- Seals the swinging vane of an air motor against its chamber, with pressure from either side in turn.
- Datum: shaft axis and chamber mid-plane. Chamber wall at radius 16 mm, floors 8 mm either side; hard, smooth and greased.
- Vane: blade 4.5 mm thick, ending at radius 13.6 mm and 5.6 mm from the mid-plane. A rib 1 mm thick on its edge reaches 14.4 mm and 6.4 mm.
- Hub: 12 mm across, ending 6.4 mm from the mid-plane, on an 8 mm shaft. Air must not creep round its ends.
- Pressure 4 to 8 bar; 253° swings at about 840°/s.
- Friction: at most 0.2 N·m at 6 bar, shared with a wiper on the hub.
- Needed: 1,000 a year.

A solid rubber edge would have to be squeezed hard to seal at 8 bar, and would drag at every pressure. Thin lips press lightly by themselves and are pushed on by the air. Because pressure changes sides, there is one lip toward each face of the blade.

Each lip is 0.6 mm thick at its edge and stands 0.2 mm beyond the chamber's surface, so it bends on fitting. A groove behind it, open to the blade's side, gives it room and lets the air in. A 2.2 mm web between the grooves carries both lips.

Round each end of the hub runs a ridge with a 0.25 mm crest, squeezed by 0.15 mm, which closes the way past the shaft.

The seal is TPU of 85 Shore A, moulded round the vane so that it bonds and encloses the rib. Its drag is estimated at 0.11 N·m together with the wiper, still to be tested.

The model, in build123d:

```python
"""Vane seal. Polyurethane of 85 Shore A, moulded round the vane: a thin lip toward each side of the blade, which the air presses on, and a ridge round each end of the hub; drawn unsqueezed. Z is the shaft axis; the chamber's mid-plane lies at z = -12 (SPLIT), not at the origin"""

from math import sqrt
from build123d import *

SPLIT = -12
CHAMBER_R = 16
CHAMBER_W = 16
SHAFT_D = 8
HUB_D = 12
VANE_T = 4.5
VANE_ROOT = 1.5
VANE_EDGE, KEY_EDGE, KEY_T = 2.4, 1.6, 1  # the blade, and the rib on its edge that keys the seal
SQUEEZE, LIP_T, LIP_ROOT, LIP_BACK, WEB_T = 0.2, 0.6, 0.7, 1.4, 2.2  # each lip bends by SQUEEZE into the groove behind it
VALLEY, VALLEY_W = 0.25, 1  # between the two lips
CREST_W, CREST_FOOT, CREST_SQUEEZE = 0.25, 0.7, 0.15  # the ridge round each end of the hub
ON_BASE = (Align.CENTER, Align.CENTER, Align.MIN)
CUT = Mode.SUBTRACT


def step(diameter, start, end, mode=Mode.ADD):
    """A turned step or a bore along Z."""
    with Locations((0, 0, min(start, end))):
        Cylinder(diameter / 2, abs(end - start), align=ON_BASE, mode=mode)


def block(xs, ys, zs, mode=Mode.ADD):
    with Locations(tuple(sum(span) / 2 for span in (xs, ys, zs))):
        Box(*(abs(b - a) for a, b in (xs, ys, zs)), mode=mode)


def corners(sketch, *points):
    return [sketch.vertices().sort_by_distance((*p, 0))[0] for p in points]


def between_floors(gap):
    """The two levels that lie so far inside the chamber's floors."""
    return (SPLIT - CHAMBER_W / 2 + gap, SPLIT + CHAMBER_W / 2 - gap)


def blade(*sections):
    """A body across the blade through sections (y, gap), each so far inside the chamber's wall and floors."""
    with BuildPart(mode=Mode.PRIVATE) as body:
        for y, gap in sections:
            with BuildSketch(Plane.XZ.offset(-y)):
                with Locations((0, SPLIT)):
                    Rectangle(sqrt(CHAMBER_R**2 - y**2) - gap, CHAMBER_W - 2 * gap, align=(Align.MIN, Align.CENTER))
        loft(ruled=True)
    return body.part


def make_vane():
    """Moulded onto the shaft; the blade runs into the hub in fillets, and a rib round its edge keys the seal"""
    with BuildPart() as vane:
        with BuildSketch(Plane.XY.offset(SPLIT)) as plan:
            Circle(HUB_D / 2)
            Rectangle(CHAMBER_R - VANE_EDGE, VANE_T, align=(Align.MIN, Align.CENTER))
            fillet(corners(plan, (HUB_D / 2, VANE_T / 2), (HUB_D / 2, -VANE_T / 2)), VANE_ROOT)
        extrude(amount=CHAMBER_W / 2 - VANE_EDGE, both=True)
        block((0, CHAMBER_R - KEY_EDGE), (-KEY_T / 2, KEY_T / 2), between_floors(KEY_EDGE))
        step(HUB_D, *between_floors(KEY_EDGE))
        step(SHAFT_D, *between_floors(0), CUT)
    return vane.part


side, hub = VANE_T / 2, HUB_D / 2
with BuildPart() as seal:
    add(blade((-side, -SQUEEZE), (-VALLEY_W / 2, VALLEY), (VALLEY_W / 2, VALLEY), (side, -SQUEEZE)))
    for way in (-1, 1):
        groove = blade((way * WEB_T / 2, LIP_ROOT), (way * side, LIP_T - SQUEEZE)) - blade((way * WEB_T / 2, LIP_BACK), (way * side, LIP_BACK))
        add(groove, mode=CUT)
    step(HUB_D, *between_floors(-1), CUT)
    with BuildSketch(Plane.XZ):
        cap = [(SHAFT_D / 2, KEY_EDGE), (hub, KEY_EDGE), (hub, -CREST_SQUEEZE), (hub - CREST_W, -CREST_SQUEEZE), (hub - CREST_FOOT, LIP_ROOT), (SHAFT_D / 2, LIP_ROOT)]
        for end in (0, 1):
            Polygon(*((radius, between_floors(gap)[end]) for radius, gap in cap[:: 2 * end - 1]), align=None)
    revolve()
    add(make_vane(), mode=CUT)

result = seal.part
```
